A disc that guides a flat conveyor chain, and the pucks on it, round a half-circle bend. Heights are from the top face of the sprocket below it; radii are from the wheel's axis.
- Sprocket: lies under the disc, with four M5 threads on Ø86. It does the pulling.
- Hub: boss Ø39.94 through the disc, flange Ø106 whose underside is at 11.5. Its four M5 screws clamp disc and sprocket together.
- Chain, acetal: inner edge at radius 118.1, plates from 0.5 to 4.5 high. It must not climb off the sprocket.
- Pucks Ø37 stand on the chain, centred at radius 149.6, and should not drift inward.
- Up to 24 N·m passes from hub to sprocket; 12 rpm.
- No grease, since students handle the pucks.
- 120 a year.

The chain's edge rests on this disc without grease. Acetal on acetal wears and squeaks where it slides dry, but this disc turns with the chain, so the two hardly slide. I therefore choose acetal, which is light and easy to machine, turned from a sawn disc. A moulding tool isn't worth it for 120.

The edge is Ø236.1, where the chain's inner edge runs. Above it a rim overhangs the chain by 13 mm, with its underside at 6, which is 1.5 over the plates: free in running, but the chain can't climb out. The rim ends at Ø262. A centred puck's inner side is at 149.6 − 18.5 = 131.1, so the rim just reaches it and steers the pucks round.

The disc is 11.5 thick under the hub, and drops by 1 outside Ø176. The bore is Ø40 on the hub's boss, with four Ø5.5 holes on Ø86. At peak torque each screw carries 24/0.043/4 = 140 N sideways, which M5 takes even if the acetal creeps and the clamping eases.

The part in CadQuery (millimetres):

```python
"""Chain wheel."""

import math
import cadquery as cq

CLEARANCE = {2.5: 2.9, 3: 3.4, 4: 4.5, 5: 5.5, 6: 6.6, 8: 9}
LEAD_IN = 0.5
CHAIN_WIDTH = 63
CHAIN_PITCH = 25.4
CHAIN_BOTTOM = 920
SPROCKET_TEETH = 37
SPROCKET = 4
WHEEL = SPROCKET_TEETH * CHAIN_PITCH / math.pi - CHAIN_WIDTH
WHEEL_RIM = 262
WHEEL_TOP = 936
DISC_BOTTOM = CHAIN_BOTTOM + 0.5 + SPROCKET
HUB_CIRCLE = 86

r, rim, high = WHEEL / 2, WHEEL_RIM / 2, WHEEL_TOP - DISC_BOTTOM

result = (
    cq.Workplane("XZ")
    .polyline([(20, 0), (r - LEAD_IN, 0), (r, LEAD_IN), (r, high - 5.5), (rim, high - 5.5), (rim, high - 2), (rim - 1, high - 1), (88, high - 1), (87, high), (20.5, high), (20, high - 0.5)])
    .close()
    .revolve(360, (0, 0, 0), (0, 1, 0))
    .faces(">Z")
    .workplane(origin=(0, 0, high))
    .polarArray(HUB_CIRCLE / 2, 45, 360, 4)
    .hole(CLEARANCE[5])
)
```
